A drone's arms plug into its body by hand. This part is the fixed socket for one of them; the craft has six, and 600 are needed a year.

Distances are from the craft's centre, along the arm.
- Arm: a carbon tube, 35 mm outside, that starts at 230.5 mm. An O-ring ahead of it, 36 mm across on its groove, comes to rest at 228 mm and must survive many insertions. A flange on the arm, 38.7 mm across, stops against this part's outer end at 335.4 mm.
- Collar on the arm: M40 x 1, which draws that flange home. A 37 x 2 O-ring between collar and this part must keep it from shaking loose.
- Frame: jaws and a ring, bored 37.2 mm, from 225 to 262 mm.
- Body neck: a 37.2 mm hole whose end lies at 325 mm, give or take 1 mm.
- Load: 45 N across the arm at 800 mm, either way; a hard landing can double it.
- Rain and spray.

The tube's 35 mm and the frame's 37.2 mm leave room for a thin sleeve: 37 mm outside and 35.1 mm inside. Just beyond the frame it bends under at most 45 x (800 - 262) = 24.2 N m. On a modulus of 945 mm³ that is 26 MPa, or 51 MPa in a hard landing, and the jaws' edges add local stress.

The outer end grows to 40 mm for the thread. Behind the thread is a groove, 2.4 mm wide, for the collar's O-ring. A 0.8 mm wall closes it, so the ring never leans on the moulded neck. That wall stands 2 mm off the neck's nominal end, which covers its scatter.

The arm's O-ring needs gentle edges. The mouth opens at 15° to 36.5 mm, wider than the free ring, and the edge into the bore is rounded. The inner end has a shorter lead-in.

It is turned from 6061 tube and bored while the wall is still thick, so that it stays round. The anodised bore also insulates the aluminium from the carbon; only the thread is masked.

CAD program (CadQuery, mm):

```python
"""Root sleeve. The edges that the arm's O-ring meets are rounded; the ring goes in with silicone grease."""

import math
import cadquery as cq


def tan(a):
    return math.tan(math.radians(a))


MOUTH_R = 325
TUBE_FIT = 35.1
SLEEVE_R, SLEEVE_D, SLEEVE_END = 225, 37, 8
LEAD_ANGLE, MOUTH_LEAD, TAIL_LEAD, LEAD_BLEND, MOUTH_EDGE = 15, 2.6, 1.5, 2, 0.3  # lead-ins for the O-ring to ISO 3601-2
COLLAR_THREAD = (40, 1)
THREAD_X = 2.8
COLLAR_GAP = 0.4
NECK_ROOM, GROOVE_WALL = 2, 0.8  # the moulded neck scatters and swells into this room behind the O-ring's groove
COLLAR_R = MOUTH_R + NECK_ROOM + GROOVE_WALL - COLLAR_GAP


def sleeve_outline():
    """The outside and the bore from the tail to the mouth, as (x, radius); x = 0 at COLLAR_R. Both ends of the bore are led in.
    The collar's O-ring lies in a groove between a thin wall and the thread."""
    tail, body, crest, fit = SLEEVE_R - COLLAR_R, SLEEVE_D / 2, COLLAR_THREAD[0] / 2, TUBE_FIT / 2
    wall = [(COLLAR_GAP - GROOVE_WALL, body), (COLLAR_GAP - GROOVE_WALL, crest), (COLLAR_GAP, crest), (COLLAR_GAP, body)]
    return ([(tail, body - 0.3), (tail + 0.3, body), *wall, (THREAD_X, body), (THREAD_X, crest - 0.6), (THREAD_X + 0.6, crest), (SLEEVE_END - 0.6, crest), (SLEEVE_END, crest - 0.6)],
            [(tail, fit + TAIL_LEAD * tan(LEAD_ANGLE)), (tail + TAIL_LEAD, fit), (SLEEVE_END - MOUTH_LEAD, fit), (SLEEVE_END, fit + MOUTH_LEAD * tan(LEAD_ANGLE))])


outside, bore = sleeve_outline()
half = cq.Sketch().polygon([*outside, *bore[::-1], outside[0]])
for corner, radius in zip(bore[1:], (LEAD_BLEND, LEAD_BLEND, MOUTH_EDGE)):
    half = half.reset().vertices(cq.selectors.NearestToPointSelector((*corner, 0))).fillet(radius)
half = half.reset()

sleeve = cq.Workplane("XZ").placeSketch(half).revolve(360, (0, 0, 0), (1, 0, 0))

result = sleeve
```
